The disc carries three swinging blades under a robotic mower and turns at 2,900 rpm, either way. z = 0 is the underside of the blades, positive upward.

- Aluminium hub: seat of 19 mm radius at z = 8, pilot 14 mm across reaching down to z = 5. Three M4 × 8 screws from below on a 27 mm circle, at 60°, 180° and 300°.
- Blades: pivots at radius 64.5, at 0°, 120° and 240°. Each shoulder screw seats at z = 1.1 in an M4 insert 6 mm long, for a 5 mm hole. Each blade pulls outward with 17 N.
- A folded blade reaches 75 mm from the axis and must be covered.
- A fixed shield above has its plate at z = 18, ribs down to 14.5 beyond radius 37, a ring of 36 to 38 mm radius down to 11, and screw heads from radius 27 outward down to 15.
- Torque: 0.3 N m at most. Stones, wet grass.
- Number: 60,000 a year.

Stones will hit it, and the inserts must hold, so I take glass-filled PA6. A moulding also gives bosses and ribs in the same shot.

The radius is 76 mm, just enough to hide a folded blade. The plate is about 3 mm thick. Its centre stands 2 mm higher than the outer part, which keeps the hub's screw heads above the level of the blades.

At each pivot a boss runs from z = 1.1 to 10, so the whole insert sits in material and the blade swings clear of the plate by 2.4 mm. A radial rib leads from each boss toward the hub. The outer rim turns up to z = 9 and stiffens the edge.

A ring round the hub, 23 to 25.4 mm in radius, rises to z = 15.5. It passes inside the shield's screw heads and keeps clippings from the shaft.

The model, in FreeCAD:

```python
"""Cutting disc."""

import math
import FreeCAD as App
import Part
from FreeCAD import Vector

BLADE_R = 64.5
BLADE_SHOULDER = 1.1
DISC_R, DISC_SEAT, HUB_PCD = 76, 8, 27


def polar(r, degrees):
    return (r * math.cos(math.radians(degrees)), r * math.sin(math.radians(degrees)))


def peg(at, d, z0, z1, degrees=0.6):
    """A round boss or core pin: d across at z0, smaller by its draft at z1."""
    base, axis, height = Vector(*at, z0), Vector(0, 0, math.copysign(1, z1 - z0)), abs(z1 - z0)
    if not degrees:
        return Part.makeCylinder(d / 2, height, base, axis)
    return Part.makeCone(d / 2, d / 2 - height * math.tan(math.radians(degrees)), height, base, axis)


def rib(a, b, thick, z0, z1, degrees=0.6):
    """A straight rib from a to b: thick at its root z0, thinner at z1."""
    along = Vector(b[0] - a[0], b[1] - a[1], 0).normalize()
    n = Vector(-along.y, along.x, 0)
    sections = []
    for z, d in ((z0, 0), (z1, abs(z1 - z0) * math.tan(math.radians(degrees)))):
        start, end = Vector(*a, z) + along * d, Vector(*b, z) - along * d
        side = n * (thick / 2 - d)
        sections.append(Part.makePolygon([start - side, end - side, end + side, start + side, start - side]))
    return Part.makeLoft(sections, True, True)


def lathe(profile):
    """A half section (r, z) to revolve about z."""
    points = [Vector(r, 0, z) for r, z in profile]
    face = Part.Face(Part.makePolygon(points + points[:1]))
    return face.revolve(Vector(0, 0, 0), Vector(0, 0, 1), 360)


def three(r, first=0):
    return [polar(r, first + 120 * k) for k in range(3)]


seat = DISC_SEAT
disc = lathe([(7.1, seat - 3), (30, seat - 3), (48, 3), (DISC_R, 3), (DISC_R + 0.2, 9), (DISC_R - 2, 9), (DISC_R - 2.3, 5.8), (48, 5.8), (30, seat), (7.1, seat)])
rim = [e for e in disc.Edges if isinstance(e.Curve, Part.Circle) and abs(e.Curve.Radius - DISC_R) < 0.01]
disc = disc.makeFillet(2, rim)

labyrinth = lathe([(23, seat - 1), (25.4, seat - 1), (25.1, seat + 7.5), (23.3, seat + 7.5)])  # labyrinth with the shield
bosses = [peg(at, 11, 4, BLADE_SHOULDER, 3) for at in three(BLADE_R)] + [peg(at, 10.4, 4, 10) for at in three(BLADE_R)]
ribs = [rib(polar(36, 120 * k), polar(BLADE_R - 3, 120 * k), 2, 5, 9.5) for k in range(3)]
disc = disc.multiFuse([labyrinth] + bosses + ribs).removeSplitter()

holes = [peg(at, 5, 0, 10, 0) for at in three(BLADE_R)] + [peg(at, 4.5, 0, seat, 0) for at in three(HUB_PCD / 2, 60)]
disc = disc.cut(Part.makeCompound(holes))

result = disc.removeSplitter()
Part.show(result)
```
